A cat will hold this toy's tail while the motor runs. Your ring is the half of the slip clutch that stays fixed to the tail's shaft. The other half is an acetal gear, whose face will be cut to match your ring.

Take the gear's clutch face as zero, forward positive. The gear is loose on the shaft, with a 5.2 mm bore. The face lies at the bottom of a recess 17.5 mm across and 2.4 deep. A spring holds the gear forward with 22 N, and with 25 N once it has backed off by 0.6 mm, which is all it may do.

The shaft has a hexagon 4.0 mm across flats from −0.1 to 3.5, and a 7 mm clip whose rear face is at 3.9. The wheel of another gear turns beside the shaft from 2.9 to 5.1, and its teeth come within 4.1 mm of the shaft's axis.

The clutch must carry 0.075 N m without slipping, in both directions, and let go well below 0.36 N m, greased or dry.

The torque window and the 25 N spring decide the dogs. Six of them, 0.6 mm high to use the gear's full movement, have 30° ramps on both sides at a mean radius of 4.7 mm. With greased friction of 0.1 they let go at 25 × 4.7 × tan(30° + 6°) = 85 mN m; at 0.3 the ramps give 125. Friction where the gear slides adds to this, so the real slip torque must be measured. There is room for it below 360.

The dogs widen with the radius, so a ramp bears along its whole length. At the mean radius each is 2.9 mm wide at the foot on a pitch of 4.9, so a 0.8 mm tip has a land to ride over.

PA6 runs well on the acetal gear, and moulding forms the dogs at no extra cost. The ring is 12 mm across. A 7 mm hub runs up to the clip, so the hexagon drives over nearly its full length, with 0.08 mm of play for easy assembly.

CAD program (CadQuery, mm):

```python
"""Clutch ring. Its z runs forward along the shaft, and the gear's clutch face, the brief's zero, lies at z = 19."""

import math
import cadquery as cq

LEAD_IN = 0.3
HEX_AF = 4
HEX_PLAY = 0.08
CLIP_X = 22.9
RING_D, RING_L, RING_HUB_D = 12, 2.2, 7
DOGS, DOG_H, DOG_TIP, DOG_RAMP, DOG_RS = 6, 0.6, 0.8, 30, (3.7, 5.7)  # tip and ramp at the mean radius
OUTPUT_X = 17.2
OUTPUT_WEB = 1.8
CLUTCH_X = OUTPUT_X + OUTPUT_WEB


def dog_profile(r):
    mean, run = sum(DOG_RS) / 2, DOG_H / math.tan(math.radians(DOG_RAMP))
    tip, foot = DOG_TIP / 2 * r / mean, (DOG_TIP / 2 + run) * r / mean
    return [(-tip, CLUTCH_X - DOG_H), (tip, CLUTCH_X - DOG_H), (foot, CLUTCH_X), (-foot, CLUTCH_X)]


def clutch_dog():
    """Ramped dogs that hang from the clutch face; they widen with the radius, so that a ramp bears all along."""
    inner, outer = DOG_RS
    return (
        cq.Workplane("YZ", origin=(inner, 0, 0))
        .polyline(dog_profile(inner))
        .close()
        .workplane(offset=outer - inner, origin=(0, 0, 0))
        .polyline(dog_profile(outer))
        .close()
        .loft(ruled=True)
    )


def make_clutch_ring():
    hex_corners = (HEX_AF + HEX_PLAY) / math.cos(math.pi / 6)
    lead_in = cq.Solid.makeCone(
        HEX_AF / 2 + 1.5 * LEAD_IN, HEX_AF / 2 - LEAD_IN / 2, 2 * LEAD_IN, pnt=cq.Vector(0, 0, CLUTCH_X)
    )
    ring = (
        cq.Workplane("XY", origin=(0, 0, CLUTCH_X))
        .circle(RING_D / 2)
        .extrude(RING_L)
        .union(cq.Workplane("XY", origin=(0, 0, CLUTCH_X)).circle(RING_HUB_D / 2).extrude(CLIP_X - CLUTCH_X))
        .cut(cq.Workplane("XY", origin=(0, 0, CLUTCH_X)).polygon(6, hex_corners).extrude(CLIP_X - CLUTCH_X))
        .cut(cq.Workplane(obj=lead_in))
    )
    dog = clutch_dog()
    for i in range(DOGS):
        ring = ring.union(dog.rotate((0, 0, 0), (0, 0, 1), i * 360 / DOGS))
    return ring


result = make_clutch_ring()
```
